- Joins a positioner's tilting arm to a removable payload plate that lies on top of it.
- Datum: the plate's centre, and the plate's underside (Z = 0).
- Arm: four pads with M4 threads at X = ±28, Y = ±32, their faces at Z = -3.
- Plate: 125 mm long on X, with bent-down lips whose inner faces are 194 mm apart. M5 screws come in through the lips at X = ±45, Z = -11.
- Payload screws hang through the plate at Y = 0, X = 0, ±25.5 and ±51, and at X = ±38.25, Y = ±55. Each needs 13 mm across for head and washer.
- Load: 200 N down on the plate at Y = 94.
- Outdoors, -35 to +65 °C.
- 2,000 a year.

The plate must come off with its payload by four screws from outside, so the saddle is a channel that fits between the plate's lips: 193.5 mm wide in 194. Its own lips have 6.4 mm holes for clinched M5 nuts.

It is 3 mm S235, which fills the space between pads and plate exactly. The four M4 screws are countersunk, so the plate lies flat. Payload heads pass through 13 mm holes, and the outer two of the middle row are open to the ends.

The weakest section is near Y = 53, where two holes and a 46 x 36 mm window leave 47 mm of width. There 200 N x 41 mm on 47 x 3² / 6 gives 116 MPa, with no help from the plate; the steel yields at 235.

Nut and screw holes are drilled after bending. The part is tumbled, zinc plated and powder coated against the weather. The nut holes, and the metal round them on the lips' inner faces, are masked from the powder, as the nuts are clinched in afterwards.

CAD program (CadQuery, mm):

```python
"""Saddle."""

import math

import cadquery as cq

SADDLE_SCREWS = [(x * 28, y * 32) for x in (-1, 1) for y in (-1, 1)]
PLATE_W = 200
PLATE_T = 3
LIP = 21.5
LIP_CORNER = 4
LIP_PITCH = 90
LIP_SCREW = 14
PAYLOAD_HOLES = [(k * 25.5, 0) for k in range(-2, 3)] + [(x * 76.5 / 2, y * 110 / 2) for x in (-1, 1) for y in (-1, 1)]
SADDLE_L, SADDLE_TAPER, HEAD_ROOM, SADDLE_SINK = 118, 4, 13, 8.96
SADDLE_W = PLATE_W - 2 * PLATE_T - 0.5  # room for the coats and the bends
SADDLE_WINDOW = (46, 36, 64)  # length, width, distance from the middle
CLINCH_HOLE = 6.4


def channel(web, lip, length, width, holes):
    """A web whose two ends are bent down, its top at z = 0. lip: the face of a lip in x and z; holes: their diameter there and their distance below the top."""
    t, half = PLATE_T, width / 2
    y, s = half - 2 * t, math.sqrt(0.5)
    bend = (
        cq.Workplane("YZ")
        .moveTo(y, 0)
        .threePointArc((y + 2 * t * s, 2 * t * (s - 1)), (half, -2 * t))
        .lineTo(half - t, -2 * t)
        .threePointArc((y + t * s, t * s - 2 * t), (y, -t))
        .close()
        .extrude(length / 2, both=True)
    )
    flange = (
        cq.Workplane("XZ", origin=(0, half, 0))
        .placeSketch(lip)
        .extrude(t)
        .pushPoints([(x, -holes[1]) for x in (-LIP_PITCH / 2, LIP_PITCH / 2)])
        .circle(holes[0] / 2)
        .cutBlind(t)
    )
    end = bend.union(flange)
    return web.union(end).union(end.mirror("XZ"))


def lip_outline(length, depth, taper=0):
    x, z = length / 2, -2 * PLATE_T
    return (
        cq.Sketch()
        .polygon([(-x, z), (taper - x, -depth), (x - taper, -depth), (x, z), (-x, z)])
        .vertices("<Y")
        .fillet(LIP_CORNER)
    )


def saddle_web():
    windows = (
        cq.Workplane("XY")
        .pushPoints([(0, -SADDLE_WINDOW[2]), (0, SADDLE_WINDOW[2])])
        .rect(*SADDLE_WINDOW[:2])
        .extrude(-PLATE_T)
        .edges("|Z")
        .fillet(6)
    )
    return (  # room for the payload's screws and washers; up to 8 high, they clear the arm's lid below
        cq.Workplane("XY")
        .rect(SADDLE_L, SADDLE_W - 4 * PLATE_T)
        .extrude(-PLATE_T)
        .pushPoints(PAYLOAD_HOLES)
        .circle(HEAD_ROOM / 2)
        .cutBlind(-PLATE_T)
        .pushPoints([(-SADDLE_L / 2, 0), (SADDLE_L / 2, 0)])
        .rect(SADDLE_L - 2 * PAYLOAD_HOLES[4][0], HEAD_ROOM)
        .cutBlind(-PLATE_T)
        .cut(windows)
    )


saddle = (
    channel(saddle_web(), lip_outline(SADDLE_L, LIP - PLATE_T, SADDLE_TAPER), SADDLE_L, SADDLE_W, (CLINCH_HOLE, LIP_SCREW - PLATE_T))
    .pushPoints(SADDLE_SCREWS)
    .cskHole(2 * 2.25, SADDLE_SINK, 90, depth=PLATE_T + 1)
)

result = saddle
```
